The face half of a toy robot's head. It carries a lit eye board behind a tinted visor and helps to hold the head on the torso.

Datum: top of the torso's neck plate, on the centreline, in the plane where the head's halves meet; "ahead" is toward the face.
- The neck plate is 1.6 mm thick. Its opening is 20.3 mm wide at the datum plane and runs 10.1 mm ahead, its sides leaning in 3°. Two leads come up through it.
- The torso's shoulders rise beside the head, 23.2 mm each side of the centreline, to about 10 mm up.
- The eye board is 28 mm wide and 22 mm high, with corners of 2 mm radius, centred 22 mm up. Its front face is 16 mm ahead. Its two holes, for 2.2 mm screws from behind, are 8 mm each side, 29.5 mm up.
- The visor has two ribs, 24 mm wide, outer faces 13.5 mm apart, centred 19.8 mm up. It is glued on.
- The back half sends 2.6 mm screws forward at 14 mm each side, 8 mm up, and on the centreline 37 mm up.

Children lift the 10 N robot by its head. 200,000 a year.

This is a visible, sculpted shell with seats inside, so it is moulded in ABS: skin 1.4 mm, top and floor 1.6 mm. Everything inside draws straight back.

The neck is half of a hollow T. It fills the opening and spreads under the plate into a flange 2 mm thick that reaches 2.5 mm past each side. Once the torso is closed round it, no screw is needed there, and the leads pass through its bore. At 10 N the flange is hardly loaded.

The shell is 45 mm wide, 56 mm over the ears, and up to 30 mm deep. It clears the torso's shoulders by 0.7 mm a side, and the ears start 11 mm up, just above them. A window of about 30 by 14 mm lets the light out and takes the visor's ribs with about 0.5 mm of play up and down. Two 4.6 mm bosses carry the board.

Three 5.5 mm bosses take the back's screws and enter its wells by 1 mm, which lines the halves up. A 0.8 mm tongue along the seam hides the joint and stops light. The gate is on the neck's flange, out of sight.

CAD program (CadQuery, mm):

```python
"""Head front. The brief's datum is at (0, 0, 270) here; ahead is -y, and up is +z."""

import math
import cadquery as cq

WALL, SKIN_WALL, SKIN_DRAFT, FAR = 1.6, 1.4, 1.5, 70
PLAY = 0.2
LAP_H, LAP_STEP = 0.8, 1.5  # height of the step in the seams, and the pitch of the points that it is drawn through
PIN_DRAFT, SHUT_OFF = 0.55, 3  # lean of pins and ribs, and of the windows' edges where steel shuts on steel
ROOT_R = 0.3
LINE_W, LINE_DEPTH = 0.8, 0.4  # of the panel lines
PILOT, BOSS_D, SPIGOT = 2.08, 5.5, 1  # for 2.6 mm tapping screws
SMALL_PILOT = 1.76
SMALL_BOSS = 4.6
NECK_TENON = (10, 10)
NECK_Z = 270
BOARD_T = 1.6
HEAD_FULL = 2.7
HEAD = [(265, -22, 22, 26, 26), (280, -22.5, 22.5, 29, 27), (296, -22.5, 22.5, 28.5, 27), (304, -22, 22, 26, 25), (309, -17.5, 17.5, 20, 20), (311.5, -10, 10, 12, 12), (313, -3, 3, 4, 4)]
HEAD_TOP, EAR, EAR_DEPTH, CHIN = 312, (28, 281, 301), 9, [(12, 277.5), (8, 271)]
CHEEK_LINE, CROWN = [(19.5, 279.5), (13.5, 278.2), (9, 271.5)], [(16.5, 320), (16.5, 306.2), (9.9, 302.9, 20)]
WINDOW = (15, 283, 296.6)
HEAD_SCREWS = [(-14, 278, -1), (14, 278, -1), (0, 307, 0)]
EYE_BOARD_AT = (0, -14.4, 292)
EYE_HOLES = [(-8, 7.5), (8, 7.5)]


def section(row, n, past):
    """Half a cross-section. Row: place along, two ends across, depth on the minus and the plus side. n: 2 an ellipse, 6 nearly square."""
    z, x0, x1 = row[:3]
    high, x, half = row[3] + past, (x0 + x1) / 2, (x1 - x0) / 2
    lean = min(math.tan(math.radians(SKIN_DRAFT)) * high, 0.6 * half)
    fine = []
    for k in range(401):
        t = k * math.pi / 400
        r = math.sin(t) ** (2 / n) if 0 < k < 400 else 0
        across = math.copysign(abs(math.cos(t)) ** (2 / n), math.cos(t))
        fine.append(cq.Vector(x + (half - lean * r) * across, past - high * r, z))
    run = [0]
    for a, b in zip(fine, fine[1:]):
        run.append(run[-1] + (b - a).Length)
    points = [fine[0]]
    for k in range(1, 12):
        s = run[-1] * k / 12
        i = sum(d <= s for d in run) - 1
        points.append(fine[i] + (fine[i + 1] - fine[i]) * ((s - run[i]) / (run[i + 1] - run[i])))
    points.append(fine[-1])
    ways = [cq.Vector(-lean, -way * high, 0).normalized() * (run[-1] / 12) for way in (1, -1)]
    curve = cq.Edge.makeSpline(points, tangents=ways, parameters=[float(k) for k in range(13)], scale=False)
    return cq.Wire.assembleEdges([curve, cq.Edge.makeLine(fine[-1], fine[0])])


def even(rows, count):
    """Rows at even steps, on curves that pass through the given ones and never overshoot them."""
    steps = [math.hypot(b[0] - a[0], max(abs(v - u) for u, v in zip(a[1:], b[1:]))) for a, b in zip(rows, rows[1:])]
    rates = [[(v - u) / h for u, v in zip(a, b)] for a, b, h in zip(rows, rows[1:], steps)]
    slopes = [rates[0], *([2 * p * q / (p + q) if p * q > 0 else 0 for p, q in zip(a, b)] for a, b in zip(rates, rates[1:])), rates[-1]]
    out = []
    for i in range(count):
        s, k = i * sum(steps) / (count - 1), 0
        while k < len(steps) - 1 and s > steps[k]:
            s, k = s - steps[k], k + 1
        t, h = s / steps[k], steps[k]
        ends = zip(rows[k], rows[k + 1], slopes[k], slopes[k + 1])
        out.append([(1 + 2 * t) * (1 - t) ** 2 * a + t * (1 - t) ** 2 * h * p + t * t * (3 - 2 * t) * b + t * t * (t - 1) * h * q for a, b, p, q in ends])
    return out


def inset(rows, fine, wall):
    """The rows moved in by wall, square to the surface (out, if it is negative)."""
    out, way, outward = [], math.copysign(1, wall), (-1, 1, 1, 1)
    for k, row in enumerate(rows):
        a, b = rows[max(k - 1, 0)], rows[min(k + 1, len(rows) - 1)]
        grow = sum(s * (v - u) for s, u, v in zip(outward, a[1:], b[1:])) / 4
        x = row[0] + wall * grow / math.hypot(grow, b[0] - a[0])
        near = [(f, math.sqrt(wall**2 - (f[0] - x) ** 2)) for f in fine if abs(f[0] - x) < abs(wall)]
        new = [x, *(s * way * min(way * s * f[i + 1] - d for f, d in near) for i, s in enumerate(outward))]
        if new[2] - new[1] > 1 and min(new[3:]) > 0.5 and (not out or x > out[-1][0] + 0.03):
            out.append(new)
    return out


def body(wall=0.0, past=1.0):
    """The front half of the sculpted head, lofted through its rows; it reaches past the seam. With wall: the room inside it."""
    rows = even(HEAD, 18)
    if wall:
        rows = inset(rows, even(HEAD, 900), wall)
    return cq.Workplane(obj=cq.Solid.makeLoft([section(r, HEAD_FULL, past) for r in rows], False))


def outline(points, level, grow=0.0, r=0.0):
    """The edges of a closed outline in x and z at that y, grown all round, with round corners (a third number: that corner's radius)."""
    flat = [cq.Vector(p[0], p[1]) for p in points]
    way = math.copysign(1, sum(a.cross(b).z for a, b in zip(flat, flat[1:] + flat[:1])))
    runs = [(b - a).normalized() for a, b in zip(flat, flat[1:] + flat[:1])]
    corners = []
    for k, p in enumerate(flat):
        a, b = runs[k - 1], runs[k]
        p = p + cq.Vector(a.y + b.y, -a.x - b.x) * (way * grow / (1 + a.dot(b)))
        radius = points[k][2] if len(points[k]) > 2 else r
        corner = [p]
        if radius:
            turn = math.acos(a.dot(b))
            radius = max(radius + grow * way * math.copysign(1, a.cross(b).z), 0.2)
            back = radius * math.tan(turn / 2)
            corner = [p - a * back, p + (b - a).normalized() * (radius * (1 / math.cos(turn / 2) - 1)), p + b * back]
        corners.append([cq.Vector(v.x, level, v.y) for v in corner])
    edges = []
    for c, d in zip(corners, corners[1:] + corners[:1]):
        if len(c) > 1:
            edges.append(cq.Edge.makeThreePointArc(*c))
        edges.append(cq.Edge.makeLine(c[-1], d[0]))
    return edges


def side_face(a, b):
    """The face between two edges that lie one over the other: a plane, or part of a cone."""
    a0, b0 = a.startPoint(), b.startPoint()
    if a.geomType() == "LINE":
        return cq.Face.makeFromWires(cq.Wire.makePolygon([a0, a.endPoint(), b.endPoint(), b0], close=True))
    a_mid, b_mid = a.arcCenter(), b.arcCenter()
    normal = (a0 - a_mid).cross(a.tangentAt(0)).normalized()
    if (b_mid - a_mid).cross(normal).Length > 1e-6:
        return cq.Face.makeRuledSurface(a, b)
    profile = cq.Wire.makePolygon([a0, b0, b_mid, a_mid], close=True)
    wedge = cq.Solid.revolve(profile, [], math.degrees(a.Length() / a.radius()), a_mid, a_mid + normal)
    return next(f for f in wedge.Faces() if f.geomType() == "CONE")


def between(first, second):
    """The solid between two outlines of as many edges."""
    ends = [cq.Face.makeFromWires(cq.Wire.assembleEdges(edges)) for edges in (first, second)]
    sides = [side_face(a, b) for a, b in zip(first, second)]
    return cq.Workplane(obj=cq.Solid.makeSolid(cq.Shell.makeShell([*ends, *sides])).fix())


def prism(points, start, end, draft=1.0, r=0.0, grow=0.0):
    """An outline extruded along y from start to end; it narrows by draft on the way."""
    less = abs(end - start) * math.tan(math.radians(draft))
    return between(outline(points, start, grow, r), outline(points, end, grow - less, r))


def rod(at, start, end, d, draft):
    """A round pin that points ahead, d across at start."""
    length = start - end
    d_end = d - 2 * length * math.tan(math.radians(draft))
    return cq.Workplane(obj=cq.Solid.makeCone(d / 2, d_end / 2, length, cq.Vector(at[0], start, at[1]), cq.Vector(0, -1, 0)))


def box(a0, a1, b0, b1):
    return [(a0, b0), (a1, b0), (a1, b1), (a0, b1)]


def both(points):
    """An outline from its right half."""
    return [*points, *((-p[0], *p[1:]) for p in reversed(points) if p[0])]


def slot(a, b, d):
    """The outline of a slot d wide, from centre a to centre b."""
    a, b = cq.Vector(*a), cq.Vector(*b)
    run = (b - a).normalized() * (d / 2)
    across = cq.Vector(-run.y, run.x)
    return [(v.x, v.y, 0.49 * d) for v in (a - run - across, b + run - across, b + run + across, a - run + across)]


def pilot(at, mouth, end, d=PILOT, draft=PIN_DRAFT):
    """A cored hole for a tapping screw or a pin, with its lead-in."""
    x, z = at
    tip = d / 2 - (mouth - end) * math.tan(math.radians(draft))
    return (
        cq.Workplane("XY", origin=(x, 0, z))
        .polyline([(0, mouth + 0.2), (d / 2 + 0.4, mouth + 0.2), (d / 2, mouth - 0.4), (tip, end), (0, end)])
        .close()
        .revolve(360, (0, 0, 0), (0, 1, 0))
        .rotate((x, 0, z), (x, 1, z), 31)
    )


def setback(depth, angle=SHUT_OFF):
    """How far a face that leans by that angle falls back over that depth."""
    return depth * math.tan(math.radians(angle))


def group(parts):
    """Several parts on one stack."""
    return cq.Workplane().newObject([s for part in parts for s in part.solids().vals()])


def tenon(half, depth, back=4, through=WALL, wall=WALL, flange=2):
    """A hollow T that two half shells close round. It points down from z = 0: its body and its bore.
    Its neck narrows from the seam as the notch does."""
    gap, draft = through + PLAY, setback(depth, 0.6)
    tee = lambda neck: both([(neck, back), (neck, -gap, ROOT_R), (half + 2.5, -gap), (half + 2.5, -gap - flange)])
    bore = prism(box(wall - half, half - wall, -gap - flange - 1.2, back + 3), 0, wall - depth, SHUT_OFF)
    return between(outline(tee(half), 0), outline(tee(half + draft - setback(depth)), -depth, -draft)), bore


def screw_seats(spots, room):
    """For screws at (x, z, level) with their heads behind: the bosses and their blind holes."""
    solid, blind = [], []
    for x, z, level in spots:
        top = level + SPIGOT
        line = cq.Edge.makeLine(cq.Vector(x, 10, z), cq.Vector(x, -FAR, z)).intersect(room.val())
        depth = min(top - min(v.Center().y for v in line.Vertices()) - 0.8, 10.5 * PILOT)
        solid.append(rod((x, z), top, -FAR, BOSS_D, -PIN_DRAFT))
        blind.append(pilot((x, z), top, top - depth))
    return solid, blind


def within(part, p):
    return any(s.isInside(p) for s in part.solids().vals())


def lapped(outer, hollow, room, wall=SKIN_WALL):
    """Steps the seam wherever the wall runs unbroken: a tongue on this half lies in a rebate of the other."""
    up, strips = cq.Vector(0, 1, 0), []
    level = cq.Face.makePlane(900, 900, cq.Vector(0, -0.1, 0), up)
    inside = max(room.val().intersect(level).clean().Faces(), key=lambda f: f.Area())
    in_wall = lambda p: within(outer, p) and not within(hollow, p)
    near, far = 0.05, wall / 2 - 0.05
    for edge in inside.outerWire().Edges():
        if edge.Length() <= 7 * LAP_STEP:
            continue
        steps = int(edge.Length() / LAP_STEP)
        way = -1 if within(room, edge.positionAt(0.5) + edge.tangentAt(0.5).cross(up) * 0.1) else 1
        runs = [[]]
        for k in range(1, steps):
            p, out = edge.positionAt(k / steps), edge.tangentAt(k / steps).cross(up) * way
            if all(in_wall(p + out * (wall * part)) for part in (0.1, 0.85)):
                runs[-1].append((cq.Vector(p.x, 0, p.z), out))
            else:
                runs.append([])
        for run in runs:
            run = run[2:-2]
            if len(run) > 3:
                wires = []
                for y, less in ((0, 0), (LAP_H, 0.1)):
                    a = cq.Edge.makeSpline([p + out * near + up * y for p, out in run])
                    b = cq.Edge.makeSpline([p + out * (far - less) + up * y for p, out in reversed(run)])
                    wires.append(cq.Wire.assembleEdges([a, cq.Edge.makeLine(a.endPoint(), b.startPoint()), b, cq.Edge.makeLine(b.endPoint(), a.startPoint())]))
                strips.append(cq.Workplane(obj=cq.Solid.makeLoft(wires, True)))
    return hollow.cut(group(strips)) if strips else hollow


def height(wall):
    return prism(box(-40, 40, NECK_Z + 0.1 + wall, HEAD_TOP - wall), 0, -FAR, 0.6)


EYE_SCREWS = [(x, EYE_BOARD_AT[2] + z) for x, z in EYE_HOLES]
neck, neck_bore = [s.translate((0, 0, NECK_Z + 0.1)) for s in tenon(*NECK_TENON)]
ears = box(-EAR[0], EAR[0], *EAR[1:])

floor = body(LINE_DEPTH, 1.5)
cheek_lines = [
    prism(slot((s * a[0], a[1]), (s * b[0], b[1]), LINE_W), -12, -40, -PIN_DRAFT).cut(floor)
    for a, b in zip(CHEEK_LINE, CHEEK_LINE[1:])
    for s in (1, -1)
]
outer = (
    body(-0.9, 0.5)
    .intersect(prism(both(CHIN), 0, -40))
    .cut(group([prism(slot((-w, z), (w, z), 1.1), -20, -40, -1) for w, z in ((4, 275.5), (2.5, 273.2))]))
    .union(group([body(), prism(ears, 0, -EAR_DEPTH, 9, 3.5)]))
    .union(body(-LINE_DEPTH, 0.7).intersect(prism(both(CROWN), 0, -40)))
    .cut(group(cheek_lines))
    .intersect(height(0))
    .union(neck)
)

room = body(SKIN_WALL, 2).union(prism(ears, 0, WALL - EAR_DEPTH, 9, 3.5, -WALL)).intersect(height(WALL))

bosses, pilots = screw_seats(HEAD_SCREWS, room)
board_back = EYE_BOARD_AT[1] - BOARD_T
hollow = (
    room.union(group([cq.Workplane("XY").box(900, FAR, 900, centered=(True, False, True)), neck_bore]))
    .cut(group([*bosses, prism(box(-2.2, 2.2, HEAD_SCREWS[2][1] + 1.5, HEAD_TOP), 0, -30, -PIN_DRAFT)]))
    .cut(group([rod(at, board_back, -FAR, SMALL_BOSS, -1) for at in EYE_SCREWS]))
    .union(group([pilot(at, board_back, -23.5, SMALL_PILOT) for at in EYE_SCREWS]))
    .union(group(pilots))
)
hollow = lapped(outer, hollow, room)

window = prism(box(-WINDOW[0], WINDOW[0], *WINDOW[1:]), -15, -35, -1, 2)

shell = (
    outer.union(cq.Workplane("XY").box(800, 45, 800, centered=(True, False, True)))
    .cut(hollow)
    .cut(window)
)

result = shell.solids()
```
